The tool drive of a palletizing robot sits on this plate: reducer below, motor above.

- Datums: the tool axis and the reducer's seat; x forward.
- Reducer: pilot 67 mm, 3 mm tall; flange 107 mm; ten M5 screws on a 96 mm circle, the first at 27 degrees from x, reaching 10 mm in.
- Motor plate: 87 mm across, with a 67 mm spigot 5 mm long; its face lies 10 mm above the datum. Four M4 screws, 30 mm apart in x and 72 mm across, reach 8 mm in.
- A 61 mm rotor must lift out upward with the motor.
- Each pilot is sealed by an O-ring of 1.5 mm cord.
- A 6 mm setting pin passes at 57.5 mm radius, 45 degrees.
- Welded steel sides stand 114 mm apart; a front wall stands at x 57. Nothing behind x -70.
- Tool torque: 100 N m. 150 a year.

Motor and reducer must share one axis, so a single 67 mm bore centres both pilots. It also passes the 61 mm rotor with 3 mm a side.

The plate is 19.05 mm S235, 116 x 114 mm, welded between the sides. An 88 mm recess from above leaves 10 mm between the two seats, as the drive needs. That is enough for the M4 threads and for both pilots, which take 8 mm together. The M5 threads lie just outside the recess, in nearly the full thickness. At 100 N m each of those ten screws carries about 210 N.

Below, a seat 109 mm across is skimmed 0.5 mm deep to remove welding distortion. A step at each mouth of the bore, 71.2 mm across and 1.15 mm deep, squeezes the O-ring's cord.

The outline is laser-cut. Bore, lower seat and all holes are cut from below in one set-up after welding, so they stay square to the reducer.

The model, in FreeCAD:

```python
"""Wrist floor. Its bore centres the motor's plate above and the reducer below, and lets the wave generator pass.

z = 0 is the plate's underside before it is skimmed; the reducer's seat, the brief's datum, lies at z = SKIM.
"""

from math import cos, radians, sin

import FreeCAD as App
import Part
from FreeCAD import Vector

T19 = 19.05
SKIM = 0.5  # milled off a flat plate after welding, where the bores are then cut square to that face
TOOL_OUT = 115
ZERO_PIN = 6
WRIST_IN = 57
WRIST_FLOOR_FROM = 56
WRIST_FRONT = 172
WAVE_FLANGE = 107
WAVE_CIRCLE = 96
WAVE_SCREWS = 10
WAVE_SPIGOT = 67
FACE_GROOVE = (4.2, 1.15)
TOOL_ZERO = (57.5, 45)  # the setting pin's hole, by radius and angle
WAVE_START = TOOL_ZERO[1] - 180 / WAVE_SCREWS
MOTOR_PLATE = 87
MOTOR_PLATE_Z = 10
MOTOR_PLATE_SCREWS = (30, 72)


def polar(r, angle):
    return r * cos(radians(angle)), r * sin(radians(angle))


def ring(d, count, start=0):
    return [polar(d / 2, start + 360 * k / count) for k in range(count)]


def four(dx, dy):
    return [(a * dx / 2, b * dy / 2) for a in (-1, 1) for b in (-1, 1)]


def drilled(shape, points, d, depth, z=0):
    """Holes at each point, from z up to z + depth."""
    tools = [Part.makeCylinder(d / 2, depth, Vector(x, y, z)) for x, y in points]
    return shape.cut(tools).removeSplitter()


CENTRE = [(0, 0)]

p = Part.makeBox(
    WRIST_FRONT - WRIST_FLOOR_FROM, 2 * WRIST_IN, T19, Vector(WRIST_FLOOR_FROM - TOOL_OUT, -WRIST_IN, 0)
)
p = drilled(p, CENTRE, WAVE_SPIGOT, T19)
p = drilled(p, CENTRE, MOTOR_PLATE + 1, T19 - SKIM - MOTOR_PLATE_Z, SKIM + MOTOR_PLATE_Z)
p = drilled(p, CENTRE, WAVE_FLANGE + 2, SKIM)
for z in (SKIM + MOTOR_PLATE_Z - FACE_GROOVE[1], SKIM):
    p = drilled(p, CENTRE, WAVE_SPIGOT + FACE_GROOVE[0], FACE_GROOVE[1], z)
p = drilled(p, ring(WAVE_CIRCLE, WAVE_SCREWS, WAVE_START), 5, T19)
p = drilled(p, four(*MOTOR_PLATE_SCREWS), 4, T19)
p = drilled(p, [polar(*TOOL_ZERO)], ZERO_PIN, T19)

result = p
Part.show(result)
```
